A lidar looks out above the roof of a cleaning robot. This part stands between the lidar and the frame inside.

Heights are from the top of the frame's mounting plate, which is 80 mm square.
- Lidar: 103 mm across, 0.83 kg, underside at 59 mm. It has one central 1/4-20 thread, 9 mm deep, for a screw 15.9 mm long with a head 9.5 mm across.
- Plate: 6 mm thick, with four 5.5 mm holes on a 32 mm radius at 45 degrees, for M5 × 16 screws from below. A 14 mm cable hole lies 28 mm behind the centre.
- The lidar's cable leaves its underside 28 mm behind the centre and passes down through the part.
- A sponge seal in the sloping roof presses all round on a 103 mm diameter, from about 40 mm up, across the joint and onto the lidar.
- Rain and wash water outside. 200 a year.

The seal decides the shape. It crosses the joint between lidar and mast, so the head has the lidar's own 103 mm diameter and the two are flush. The head starts at 30 mm, 10 mm below the seal's lowest contact. Below it an 80 mm foot matches the plate.

The joint needs a seal of its own. The sponge slopes with the roof, so at the front the joint stands a few millimetres above it, in the rain. Between bare faces water would creep to the cable way and drip inside, or follow the head's 0.5 mm chamfer under the sponge. The lidar is therefore bedded on an unbroken 2 mm bead of neutral-cure silicone, laid 3 mm in from the rim; what squeezes out fills the chamfer and is wiped flush.

Round inside and out, it is turned from 6061 and anodised; the off-centre holes follow on the mill.

A 20 mm bore from below leaves a 9 mm web under the lidar. The 15.9 mm screw then enters the lidar by 6.9 mm of its 9, and its head has room for a key. The lidar goes on at the bench, before the mast is screwed down, and the silicone at the rim has a day to cure before the sponge touches it. The silicone also glues the lidar on: to change it, the mast comes off its plate, which covers the screw; then the screw comes out and a thin blade cuts the joint from the chamfer inward, short of the cable.

Four blind M5 holes have 12 mm of thread; through the 6 mm plate the screws use 10. The 14 mm cable way runs straight through, in line with the plate's hole.

The part in OpenSCAD (millimetres):

```openscad
// Mast. Its head is flush with the lidar, so that the roof's seal bears all round. The lidar is bedded on silicone, which fills the chamfer at the joint.

$fn = 180;

LIDAR_Z = 1295;
LIDAR_D = 103;
HOOP_Z = 1215;
HOOP_D = 30;
MAST_PLATE_T = 6;
MAST_WEB = 9;
MAST_BOLTS = [32, 4, 45];  // radius, count, start angle
MAST_WAY = [14, 28];       // diameter, distance from the axis

height = LIDAR_Z - HOOP_Z - HOOP_D / 2 - MAST_PLATE_T;
r = LIDAR_D / 2;
eps = 0.01;

// Places the children on a circle.
module circle_of(radius, count, start = 0) {
    for (k = [0 : count - 1])
        rotate([0, 0, start + 360 * k / count])
            translate([radius, 0, 0])
                children();
}

// A blind tapped hole going up from z = 0.
module tapped(d, core, thread, depth) {
    rotate_extrude()
        polygon([
            [0, -eps], [d / 2, -eps], [d / 2, thread], [core / 2, thread],
            [core / 2, depth], [0, depth + 0.3 * core]
        ]);
}

module body() {
    rotate_extrude()
        polygon([
            [10, 0], [39, 0], [40, 1], [40, 30], [r, 30],
            [r, height - 0.5], [r - 0.5, height], [3.3, height],
            [3.3, height - MAST_WEB], [10, height - MAST_WEB]
        ]);
}

difference() {
    body();
    circle_of(MAST_BOLTS[0], MAST_BOLTS[1], MAST_BOLTS[2])
        tapped(5, 4.2, 12, 16);
    translate([0, MAST_WAY[1], -eps])
        cylinder(d = MAST_WAY[0], h = height + 2 * eps);
}
```
